The yoke closes the magnetic circuit round a twelve-toothed motor star and is built from sheets to a stack 52.5 mm long. From the motor axis, the tooth tips are 4.00 wide, with corners rounded to 0.3, and end at radius 25.30; they arrive with their coils on, and the yoke must go over them and then grip. Each tooth brings 0.30 mWb at no load, which splits both ways. The coil formers have a flat outer face at 24.75, 10 wide, with its edges trimmed to radius 25.15. Outside, the stack is gripped by an aluminium frame bored to 55.00, which grows 0.05 more than steel when hot. With 150 sheets to a motor, 3,000,000 are needed a year.

Thin sheet keeps eddy losses down, so each ring is stamped from 0.35 mm M270-35A in one stroke of a compound die. The strip carries bonding varnish, and baking makes the stack one piece.

The outside is 55.09, so the frame keeps 0.04 of its grip when hot. Inside, the opening is round at 25.2 radius, with a flat at 24.8 in front of each tooth for the coil former. That leaves 2.35 behind the slots. The rotor has eight poles, so neighbouring teeth peak a third of a cycle apart, and the split is not always even: the yoke between two teeth carries up to 0.30 / √3 = 0.173 mWb. 0.173 mWb / (2.35 x 52.5 mm²) = 1.4 T, with room for the peak current.

Twelve notches take the tooth tips. They are 4.05 wide, so the sides slide, and their floor lies at 25.285, so the yoke grips the tips by 0.03 on diameter. Warmed by 150 °C it grows 0.09 there and drops over freely.

The part in CadQuery (millimetres):

```python
"""Yoke lamination. It grips the teeth by their tips only, and is warmed to go over them."""

import math

import cadquery as cq

PRESS = 0.03
SHRINK_FIT = 0.09
STATOR_D = 55
SHEET_T = 0.35
TEETH = 12
TOOTH_W = 4
TOOTH_TIP = 25.3
YOKE_FLAT = 24.8
PUNCH_R = 0.3
NOTCH_PLAY = 0.05
YOKE_BORE = 50.4


def yoke_opening(play=0.0):
    """Round, with a flat at each tooth."""
    bore = cq.Workplane("XY").circle(YOKE_BORE / 2 - play).extrude(SHEET_T)
    return (
        cq.Workplane("XY")
        .polygon(TEETH, 2 * (YOKE_FLAT - play) / math.cos(math.pi / TEETH))
        .extrude(SHEET_T)
        .rotate((0, 0, 0), (0, 0, 1), 180 / TEETH)
        .intersect(bore)
    )


notch = (
    cq.Workplane("XY")
    .rect(2, TOOTH_W + NOTCH_PLAY)
    .extrude(SHEET_T)
    .edges("|Z")
    .fillet(PUNCH_R)
)
notches = (
    cq.Workplane("XY")
    .polarArray(TOOTH_TIP - PRESS / 2 - 1, 0, 360, TEETH)
    .eachpoint(lambda loc: notch.val().moved(loc))
)

yoke = (
    cq.Workplane("XY")
    .circle((STATOR_D + SHRINK_FIT) / 2)
    .extrude(SHEET_T)
    .cut(yoke_opening())
    .cut(notches)
)

result = yoke
```
